An electric leg has its motor beside its screw, with a belt between them. This housing ties the two together at the leg's foot. The datum is the screw's axis at the top face, with x toward the motor.

- Bearing cartridge from above: spigot 65.9 mm, and a collar 95 × 4 mm that ends flush with the top.
- Six M10 tie rods on a 114 mm circle, the first on x. Together they pull up to 23 kN.
- Motor at x = 132: pilot 95 × 3 mm, four M8 on a 115 mm circle, shaft 19 mm. It slides 0.5 mm in and 1.5 mm out.
- Belt tensioner: an M6 screw at x = 69.5, y = 13.
- Two pulleys with 66 mm flanges, 11.5 to 46.5 mm below the top. The belt is 30 mm wide and pulls up to 1.2 kN.
- A cover plate, 48 mm below the top, passes on the leg's 9 kN.
- Cable clamp on the end face at x = 190: one M6 at y = 0, 36 mm below the top.
- Earth points: an M6 thread in each side at x = 140, 21 mm below the top.
- 180 a year.

Thrust, tie rods and belt pull all meet here, and the two axes must stay parallel. One block of 6061, milled from above and below, does that without joints.

The belt room is cut from below and leaves a 10 mm roof, but only 6 mm under the recesses for the cartridge's collar and the motor's pilot, which are cut 4 mm deep from above. It has a 36 mm radius about each axis, 3 mm more than the pulley flanges. One tie rod and the tensioner fall between the belt's two spans, so an island 56 × 40 mm stays standing there to carry their threads.

The tie rods pull 23 / 6 = 3.8 kN each, on M10 threads 18 mm deep. The outside has a 68 mm radius round the screw, which leaves 6 mm of wall beyond those threads. The motor's pilot sits in a slot 95.1 mm wide and 2 mm longer than round, so the motor can slide, but only along x. Six M6 threads hold the cover and two pin holes locate it.

CAD program (CadQuery, mm):

```python
"""Belt housing. z counts from the leg's lower joint, so the top face, the brief's datum, lies at z = 156."""

import math
import cadquery as cq

PITCH = {3: 0.5, 4: 0.7, 5: 0.8, 6: 1, 8: 1.25, 10: 1.5, 12: 1.75, 16: 2}
TAP_DRILL = {3: 2.5, 4: 3.3, 5: 4.2, 6: 5, 8: 6.8, 10: 8.5, 12: 10.2, 16: 14}
DRILL_POINT = 140
SIDE_TAP = 14
COVER_TAP = 17
MOTOR_TAP = 19
COVER_Z, COVER_T, HOUSING_TOP = 96, 12, 156
HOUSING_Z = COVER_Z + COVER_T  # metal to metal: the leg's thrust passes this joint
HOUSING_R, HOUSING_END, HOUSING_HALF, HOUSING_CHAMFER, HOUSING_WAIST = 68, 190, 56, 8, 20
CENTRES = 132  # screw to motor
POCKET_TOP, POCKET_R, SPAN_HALF, ISLAND_HALF = 146, 36, 34.5, 20  # belt room: round the pulleys and along the spans
COVER_BOLTS = [(x, s * y) for x, y in ((-48, 30), (60, 45), (174, 42)) for s in (-1, 1)]
COVER_DOWELS = [(-57, 0), (115, 45)]
COVER_DOWEL_DEEP = 11
SHAFT_HOLE = 44
HOUSING_EARTH = (140, 135)
CLAMP_Z = 120
BARREL_D = 95
TIE_CIRCLE = 114
TIE_D = 10
TIE_COUNT = 6
TIE_DEEP = 16
SEAT_D = 66
COLLAR_D = BARREL_D
COLLAR_T = 4
MOTOR_W = 105
MOTOR_PILOT = 95
TAKE_UP = (-0.5, 1.5)  # the motor slides so far in and out on its screws
MOTOR_BOLTS = [(115 / 2 * math.cos(math.radians(a)), 115 / 2 * math.sin(math.radians(a))) for a in (45, 135, 225, 315)]
CAM_D = 20
CAM_AT = (CENTRES - MOTOR_W / 2 - CAM_D / 2, 13)


def polar(radius, angle):
    return radius * math.cos(math.radians(angle)), radius * math.sin(math.radians(angle))


def turned(*points):
    """Solid of revolution about z from a half section through (diameter, z)."""
    return cq.Workplane("XZ").polyline([(d / 2, z) for d, z in points]).close().revolve(360, (0, 0, 0), (0, 1, 0))


def point_of(d):
    return d / 2 / math.tan(math.radians(DRILL_POINT / 2))


def drilled(d, depth):
    """A blind hole down from z = 0, with the drill's point."""
    return turned((0, -depth - point_of(d)), (d, -depth), (d, 0), (0, 0))


def tap_drill_depth(d, depth):
    return depth + 3 * PITCH[d]


def tapped(d, depth):
    """A blind tapped hole down from z = 0, with the tap drill's run-on."""
    core, end = TAP_DRILL[d], -tap_drill_depth(d, depth)
    return turned((0, end - point_of(core)), (core, end), (core, -depth), (d, -depth), (d, 0), (0, 0))


def placed(hole, points, z, outward=(0, 0, 1)):
    """The hole at each (x, y) on height z, sunk into the face that looks outward."""
    planes = [cq.Plane(origin=(x, y, z), normal=outward) for x, y in points]
    return cq.Workplane(obj=cq.Compound.makeCompound([hole.val().moved(plane.location) for plane in planes]))


TIE_RODS = [polar(TIE_CIRCLE / 2, 360 / TIE_COUNT * k) for k in range(TIE_COUNT)]
MOTOR_SEAT = CENTRES + sum(TAKE_UP) / 2
MOTOR_HOLES = [(MOTOR_SEAT + x, y) for x, y in MOTOR_BOLTS]


def housing_body():
    height = HOUSING_TOP - HOUSING_Z
    base = cq.Workplane("XY", origin=(0, 0, HOUSING_Z))
    return (
        base.circle(HOUSING_R)
        .extrude(height)
        .union(base.box(HOUSING_END, 2 * HOUSING_HALF, height, centered=(False, True, False)))
        .edges("|Z").edges(">X").chamfer(HOUSING_CHAMFER)
        .edges("|Z").edges("<X").fillet(HOUSING_WAIST)
    )


def belt_room():
    height = POCKET_TOP - HOUSING_Z
    base = cq.Workplane("XY", origin=(0, 0, HOUSING_Z))
    middle = cq.Workplane("XY", origin=(CENTRES / 2, 0, HOUSING_Z))
    # an island that carries a tie rod and the tensioner
    island = middle.slot2D(CENTRES - 2 * POCKET_R - 4, 2 * ISLAND_HALF).extrude(height)
    return (
        base.pushPoints([(0, 0), (CENTRES, 0)])
        .circle(POCKET_R)
        .extrude(height)
        .union(middle.rect(CENTRES, 2 * SPAN_HALF).extrude(height))
        .cut(island)
    )


def motor_seat():
    return (
        cq.Workplane("XY", origin=(MOTOR_SEAT, 0, HOUSING_TOP))
        .slot2D(TAKE_UP[1] - TAKE_UP[0] + MOTOR_PILOT + 0.1, MOTOR_PILOT + 0.1)
        .extrude(-COLLAR_T)
    )


housing = (
    housing_body()
    .cut(belt_room())
    .cut(motor_seat())
    .faces(">Z").workplane(origin=(0, 0, HOUSING_TOP))
    .cboreHole(SEAT_D, COLLAR_D + 1, COLLAR_T)
    .faces(">Z").workplane(origin=(CENTRES, 0, HOUSING_TOP))
    .hole(SHAFT_HOLE)
)

housing = (
    housing
    .cut(placed(tapped(TIE_D, TIE_DEEP + 2), TIE_RODS, HOUSING_TOP))
    .cut(placed(tapped(8, MOTOR_TAP), MOTOR_HOLES, HOUSING_TOP))
    .cut(placed(tapped(6, SIDE_TAP), [CAM_AT], HOUSING_TOP))
    .cut(placed(tapped(6, COVER_TAP), COVER_BOLTS, HOUSING_Z, (0, 0, -1)))
    .cut(placed(drilled(6, COVER_DOWEL_DEEP), COVER_DOWELS, HOUSING_Z, (0, 0, -1)))
    .cut(placed(tapped(6, SIDE_TAP), [(HOUSING_END, 0)], CLAMP_Z, (1, 0, 0)))
)
for s in (-1, 1):
    housing = housing.cut(placed(tapped(6, SIDE_TAP), [(HOUSING_EARTH[0], s * HOUSING_HALF)], HOUSING_EARTH[1], (0, s, 0)))

result = housing
```
